Upper leg link of a rover, inner half. Four a year, fitting left and right legs alike.

Datum: hip axis; x toward the knee at x = 60 mm, z outward from the box's side.
- Hip flange: 34 mm across, face at z = 5.5. Four M3 threads and four 3 mm dowels, 5.5 mm proud, alternate every 45 degrees on a 26 mm circle; dowels at 0 degrees. A 15 mm shaft continues to z = 31.
- Cover from z = 31 to 34, outline 37 mm radius round the hip and 25 round the knee. M3 screws at (-32.5, 0), (24, ±27.5), (80.5, 0); 6.6 mm locating holes 18.5 mm from the hip, every 90 degrees.
- The cover carries a servo, 40 x 20 mm, centred at x = 50, base at z = 2.5. It gets warm.
- A lead leaves sideways at z = 16.5, 135 degrees from the knee, on either flank, by a bush for a 9.5 mm hole.
- Keep 1 mm off the box. Peak hip torque 3.6 N m.

A deep, thin-walled tray with posts inside is a natural filament print. I use ABS, printed on its floor. The wall is 1.6 mm and the floor 2 mm, starting at z = 2.

The hip torque enters through a 40 mm boss with a recess that drops over the flange. Four dowels at 13 mm radius share it: 3600 / (4 x 13) = 69 N each. On 3 x 4.6 mm of plastic that is 5 MPa, which ABS can bear. The dowel holes are reamed, so the leg doesn't rattle. The recess's roof is a flat ring 8.2 mm wide, 3.5 mm above the print bed and free at its inner edge, so it does need support. It seats the leg on the flange, so it is scraped flat once the support is out.

The servo's base reaches 1.5 mm into the floor's thickness, so it hangs in a window with a 3 mm gap all round, which also lets the heat out.

Four posts end in 6 mm pegs that place the cover while its screws go in. The screws have brass inserts in lugs that grow from the wall at 45 degrees, so they print without support. Both flanks have the 9.5 mm lead hole. One shell then serves all four legs, and the spare hole is a vent.

The part in CadQuery (millimetres):

```python
"""Thigh shell."""

from math import acos, cos, degrees, radians, sin
import cadquery as cq

THIGH_L = 60
M3_CLEAR = 3.4
INSERT_D = 4
INSERT_HOLE = 7
LEAD_IN = 0.4
PLAY = 0.2  # between printed or laser-cut pieces; twice this round a pilot
DOWEL_D = 3
DOWEL_SLIP = DOWEL_D + 0.02
FLANGE_D, FLANGE_Z, FLANGE_PCD = 34, (1, 5.5), 26
WINDOW_ANGLE = 135
HIP_R, KNEE_R = 37, 25
LEG_GAP, THIGH_FLOOR, THIGH_WALL, COVER_Z, COVER_T = 2, 4, 1.6, 31, 3
COVER_FACE = COVER_Z + COVER_T
COVER_SCREWS = [(-32.5, 0), (24, -27.5), (THIGH_L + 20.5, 0), (24, 27.5)]
PEG_R, PEG_D = 18.5, 6
PEG_POST_D, LUG_D, LUG_Z = 7.6, 7.2, 23
HUB_BOSS_D, HUB_BOSS_Z, HUB_BOSS_BORE = 40, 10.5, 18
LEAD_HOLE, LEAD_HOLE_Z = 9.5, 16.5
SERVO_L = 40
SERVO_W = 20
SERVO_OFFSET = 10
SERVO_X = THIGH_L - SERVO_OFFSET
SERVO_VENT = 3


def polar(r, angle):
    return r * cos(radians(angle)), r * sin(radians(angle))


def rod(d, z0, z1, points=((0, 0),)):
    return cq.Workplane("XY", origin=(0, 0, z0)).pushPoints(points).circle(d / 2).extrude(z1 - z0)


PEGS = [polar(PEG_R, a) for a in range(0, 360, 90)]
THIGH_SCREWS = [polar(FLANGE_PCD / 2, WINDOW_ANGLE + a) for a in range(0, 360, 90)]
THIGH_DOWELS = [polar(FLANGE_PCD / 2, a) for a in range(0, 360, 90)]
FLANK_NORMAL = degrees(acos((HIP_R - KNEE_R) / THIGH_L))


def egg(z, inset=0):
    hip, knee = HIP_R - inset, KNEE_R - inset
    hip_x, hip_y = polar(hip, FLANK_NORMAL)
    knee_x, knee_y = polar(knee, FLANK_NORMAL)
    return (
        cq.Workplane("XY", origin=(0, 0, z))
        .moveTo(hip_x, hip_y)
        .threePointArc((-hip, 0), (hip_x, -hip_y))
        .lineTo(THIGH_L + knee_x, -knee_y)
        .threePointArc((THIGH_L + knee, 0), (THIGH_L + knee_x, knee_y))
        .close()
    )


# a lug for a cover screw, which grows out of the wall at 45 degrees
lug_side = (
    cq.Workplane("XZ")
    .polyline([
        (-LUG_D, LUG_Z + LUG_D / 2),
        (2 * LUG_D, LUG_Z - 2.5 * LUG_D),
        (2 * LUG_D, COVER_Z),
        (-LUG_D, COVER_Z),
    ])
    .close()
    .extrude(LUG_D, both=True)
)
lug = (
    cq.Workplane("XY", origin=(0, 0, THIGH_FLOOR))
    .center(LUG_D / 2, 0)
    .slot2D(2 * LUG_D, LUG_D)
    .extrude(COVER_Z - THIGH_FLOOR)
    .intersect(lug_side)
)

# the cavity leaves the lugs standing
cavity = egg(THIGH_FLOOR, THIGH_WALL).extrude(COVER_Z - THIGH_FLOOR)
for (x, y), outward in zip(COVER_SCREWS, (180, -FLANK_NORMAL, 0, FLANK_NORMAL)):
    cavity = cavity.cut(lug.rotate((0, 0, 0), (0, 0, 1), outward).translate((x, y, 0)))

part = (
    egg(LEG_GAP)
    .extrude(COVER_Z - LEG_GAP)
    .faces("<Z").edges().chamfer(LEAD_IN)
    .cut(cavity)
    .cut(rod(INSERT_D, COVER_Z - INSERT_HOLE, COVER_Z, COVER_SCREWS))
)

# seat on the hip flange
part = (
    part
    .union(rod(HUB_BOSS_D, THIGH_FLOOR, HUB_BOSS_Z))
    .union(rod(PEG_POST_D, THIGH_FLOOR, COVER_Z, PEGS))
    .union(rod(PEG_D, COVER_Z, COVER_FACE, PEGS))
    .faces(">Z").edges().chamfer(LEAD_IN)
    .cut(rod(FLANGE_D + 2 * PLAY, LEG_GAP, FLANGE_Z[1]))
    .faces("<Z").edges(cq.selectors.RadiusNthSelector(0)).chamfer(LEAD_IN)
    .cut(rod(HUB_BOSS_BORE, FLANGE_Z[1], HUB_BOSS_Z))
    .cut(rod(M3_CLEAR, FLANGE_Z[1], HUB_BOSS_Z, THIGH_SCREWS))
    .cut(rod(DOWEL_SLIP, FLANGE_Z[1], HUB_BOSS_Z, THIGH_DOWELS))
    .faces(cq.selectors.NearestToPointSelector((0, 0, FLANGE_Z[1])))
    .edges(cq.selectors.RadiusNthSelector(0))
    .chamfer(LEAD_IN)
)

# the servo's base hangs in a window, and the gap round it lets its heat out
window = (
    cq.Workplane("XY", origin=(SERVO_X, 0, LEG_GAP))
    .rect(SERVO_L + 2 * SERVO_VENT, SERVO_W + 2 * SERVO_VENT)
    .extrude(THIGH_FLOOR - LEG_GAP)
    .edges("|Z").fillet(SERVO_VENT)
)
part = part.cut(window)

# a hole for the wheel lead on each flank, so that one shell serves all four legs; the spare one is a vent
lead_hole = (
    cq.Workplane("YZ", origin=(HIP_R, 0, LEAD_HOLE_Z))
    .circle(LEAD_HOLE / 2)
    .extrude(-2 * THIGH_WALL)
)
for side in (-1, 1):
    part = part.cut(lead_hole.rotate((0, 0, 0), (0, 0, 1), side * WINDOW_ANGLE))

result = part
```
